Where a robot's wrist wires leave the elbow casing, this part holds their two plugs and clamps the 8 mm bundle exactly on the forearm's roll axis, because from there the wires twist by 200° either way. It is screwed to the casing's rear face with two M4 screws, 14 mm to each side and 52 mm above the roll axis; the plugs are snap-in panel types with two rows of contacts, of 12 and 14 poles, 28 mm above the axis, and the bundle is tied 54 mm behind the face to a saddle 8 mm high, whose M4 screw sits 16 mm to the right of the bundle as seen from behind. A cover closes over it all, the load is only the pull of the wires, and 300 a year are needed.

Plugs need an upright face and the clamp a level one, so one sheet with one bend does both. I laser-cut 2 mm S235, bend it by 90°, tumble it and plate it with zinc.

The tongue's underside lies 12 mm above the roll axis. With the saddle 8 mm high and half the 8 mm bundle below it, the wires run right on the axis and twist without swinging round it.

The upright part is 66 mm wide, just enough for both openings side by side: 3.5 mm of metal stay between them and 3.25 mm at the outer edges. Each opening has notches for the plug's ears and its catch, which the laser cuts for nothing. The openings end 7 mm before the bend starts, so bending leaves them flat. The tongue reaches 61 mm back and narrows toward its end, where only the saddle needs it.

The part in FreeCAD (millimetres):

```python
"""Plug plate, built lying on its upright part.

The origin is on the casing's rear face, 28 mm straight above the forearm's roll axis (the R axis).
X points down, Y to the right as seen from behind, and Z backward, out of the casing.
ELBOW_Z and CASING_REAR are the roll axis's height and the rear face's place in the casing's own frame.
"""

import math
import FreeCAD as App
import Part
from FreeCAD import Vector

ELBOW_Z = 200
CLEAR = {3: 3.4, 4: 4.5, 5: 5.5, 6: 6.6, 8: 9, 10: 11, 16: 18}
CASING_REAR = 92
PLUG_PLATE_T, CLAMP_X, WRIST_BUNDLE_D = 2, 38, 8  # the wrist's wires are clamped here, and twist from here to the bush in the forearm


def outline(points):
    """A flat face through corners (u, v) or (u, v, radius)."""
    tips, corners, edges = [Vector(p[0], p[1], 0) for p in points], [], []
    for k, (tip, point) in enumerate(zip(tips, points)):
        r = point[2] if len(point) > 2 else 0
        back, on = (tips[k - 1] - tip).normalize(), (tips[(k + 1) % len(tips)] - tip).normalize()
        half = back.getAngle(on) / 2
        middle = tip + (back + on).normalize() * (r / math.sin(half) - r)
        corners.append((r, tip + back * (r / math.tan(half)), middle, tip + on * (r / math.tan(half))))
    for (r, start, middle, end), following in zip(corners, corners[1:] + corners[:1]):
        if r:
            edges.append(Part.Arc(start, middle, end).toShape())
        edges.append(Part.LineSegment(end, following[1]).toShape())
    return Part.Face(Part.Wire(edges))


def both_sides(half):
    """Corners of an outline that is symmetric in u."""
    return half + [(-p[0], *p[1:]) for p in reversed(half)]


K_FACTOR = 0.43


def bend_radius(t):
    return 1.5 * t


def allowance(t, angle=90):
    return math.radians(abs(angle)) * (bend_radius(t) + K_FACTOR * t)


TIE_REACH = 16
TIE_H = 8
PLUG_PLATE_SCREWS = both_sides([(14, 52)])
TONGUE_Z = WRIST_BUNDLE_D / 2 + TIE_H  # over the R axis
PLUG_PLATE_Z, PLUG_WINDOWS = ELBOW_Z + 28, {"power": (-16.5, 6), "signals": (15, 7)}  # v, and the poles in a row
WRIST_CLAMP_Z = ELBOW_Z + TONGUE_Z
PLATE_BEND = PLUG_PLATE_Z - WRIST_CLAMP_Z - PLUG_PLATE_T - bend_radius(PLUG_PLATE_T)
CLAMP_U = PLATE_BEND + allowance(PLUG_PLATE_T) + CASING_REAR - PLUG_PLATE_T - bend_radius(PLUG_PLATE_T) - CLAMP_X


def panel_opening(poles):
    """For a two-row Micro-Fit panel plug, with `poles` in a row: its shroud, a notch at each end for its ears, and one on top for its catch."""
    shroud = 1.5 * poles + 2.25
    half = [(3.85, shroud), (2.1, shroud), (2.1, shroud + 2), (-2.1, shroud + 2), (-2.1, shroud), (-3.85, shroud), (-3.85, 2.25), (-5.6, 2.25)]
    return outline(half + [(u, -v) for u, v in reversed(half)])


PLUG_PLATE_EDGE = [(-28, 20, 2), (-9, 20, 3), (-9, 33, 2), (PLATE_BEND + 16, 33, 4)]

t, far = PLUG_PLATE_T, 200
up = Vector(0, 0, t)

# The flat sheet, with its windows and screw holes
flat = outline([*PLUG_PLATE_EDGE, (CLAMP_U + 7, 22, 4), (CLAMP_U + 7, -8, 4),
                *[(u, -v, r) for u, v, r in reversed(PLUG_PLATE_EDGE)]]).extrude(up)
for v, poles in PLUG_WINDOWS.values():
    flat = flat.cut(panel_opening(poles).translated(Vector(0, v, 0)).extrude(up))
for u, v in [(CLAMP_U, TIE_REACH), *[(PLUG_PLATE_Z - ELBOW_Z - z, y) for y, z in PLUG_PLATE_SCREWS]]:
    flat = flat.cut(Part.makeCylinder(CLEAR[4] / 2, t, Vector(u, v, 0)))

# The part before the bend stays where it is
plate = flat.common(Part.makeBox(far, far, t, Vector(PLATE_BEND - far, -far / 2, 0)))

# The bend
centre, axis = Vector(PLATE_BEND, 0, t + bend_radius(t)), Vector(0, -1, 0)
width = PLUG_PLATE_EDGE[-1][1]
edge = Part.Face(Part.makePolygon([
    Vector(PLATE_BEND, -width, 0),
    Vector(PLATE_BEND, width, 0),
    Vector(PLATE_BEND, width, t),
    Vector(PLATE_BEND, -width, t),
    Vector(PLATE_BEND, -width, 0),
]))
bend = edge.revolve(centre, axis, 90)

# The tongue beyond the bend, folded up
tongue = flat.common(Part.makeBox(far, far, t, Vector(PLATE_BEND + allowance(t), -far / 2, 0)))
tongue.translate(Vector(-allowance(t), 0, 0))
tongue.rotate(centre, axis, 90)

result = plate.multiFuse([bend, tongue]).removeSplitter()
Part.show(result)
```
